- Joins one arm of an anti-roll bar to a wheel's slide on a small indoor robot.
- The bar is 10 mm round. Its axis runs 9 mm from a flat steel plate.
- A steel saddle clamps the bush to that plate. Inside, it is 18 mm wide, 17.4 mm high and 16 mm long, measured along the bar.
- As the wheel travels, the arm tilts up to 14 degrees each way in the plane square to the plate, and slides 2.5 mm through the bush. It must do so without binding, or the wheel hangs off the floor.
- Force across the bar: up to 185 N, when one wheel is about to lift.
- Dust and mop water.
- Two in each robot, 4,000 a year.

Tilt is the hard part. In a straight bore 20 mm long, 14 degrees would press the rubber in by 10 × tan 14° + 5 / cos 14° − 5 = 2.65 mm at each end and grip the bar. I keep a straight land of only 6 mm in the middle, where the same tilt asks 0.9 mm, and flare the bore by 20 degrees toward both ends. That leaves nothing to spare, as the flares start 3 mm from the middle: at the mouth they open by 7 × tan 20° = 2.55 mm, so the bar touches there at 13.5 degrees and presses in 0.1 mm at 14. Rubber gives that much without gripping the bar.

The outside is an 18 mm square, so the bush can't turn in the saddle, and the saddle squeezes it by 0.6 mm. Lips 2 mm thick at both ends hold it lengthwise.

Natural rubber suits the constant flexing. It is compression moulded round two core pins that meet in the waist and draw out of the flares.

At 185 N the land alone would see 185 / (10 × 6) = 3 MPa, which is high for rubber. The bar then beds into the roots of the flares too. Wear there has to be tested.

The part in FreeCAD (millimetres):

```python
"""Arm bush. Its bore flares both ways from a short land, so that the bar's arm tilts and slides in it without binding.
The bar runs along z, and the steel plate lies at y = -9, where the lips end flush."""

import math
import FreeCAD as App
import Part
from FreeCAD import Vector

THIN = 2
BAR_D = 10
BAR_BUSH = (18, 20)
BAR_LIP = 2
BAR_LAND, BAR_FLARE = 6, 20  # the bore of an arm bush, in which the bar's arm tilts 14 degrees each way


def slope(degrees):
    return math.tan(math.radians(degrees))


def rounded_box(width, depth, height, corner):
    box = Part.makeBox(width, depth, height, corner)
    upright = [e for e in box.Edges if e.BoundBox.ZLength > height / 2]
    return box.makeFillet(THIN, upright)


def make_bar_bush():
    side, long = BAR_BUSH
    bush = rounded_box(side, side, long - 2 * BAR_LIP, Vector(-side / 2, -side / 2, BAR_LIP))
    lips = []
    for z in (0, long - BAR_LIP):  # a lip on each side of the saddle
        corner = Vector(-(side + BAR_LIP) / 2, -side / 2, z)
        lips.append(rounded_box(side + BAR_LIP, side + BAR_LIP / 2, BAR_LIP, corner))
    bush = bush.multiFuse(lips).removeSplitter()
    return bush.cut(Part.makeCylinder(BAR_D / 2, long))


long = BAR_BUSH[1]
flare = (long - BAR_LAND) / 2
mouth = BAR_D / 2 + flare * slope(BAR_FLARE)

bush = make_bar_bush()
bush = bush.cut(Part.makeCone(mouth, BAR_D / 2, flare))
bush = bush.cut(Part.makeCone(BAR_D / 2, mouth, flare, Vector(0, 0, long - flare)))

result = bush
Part.show(result)
```
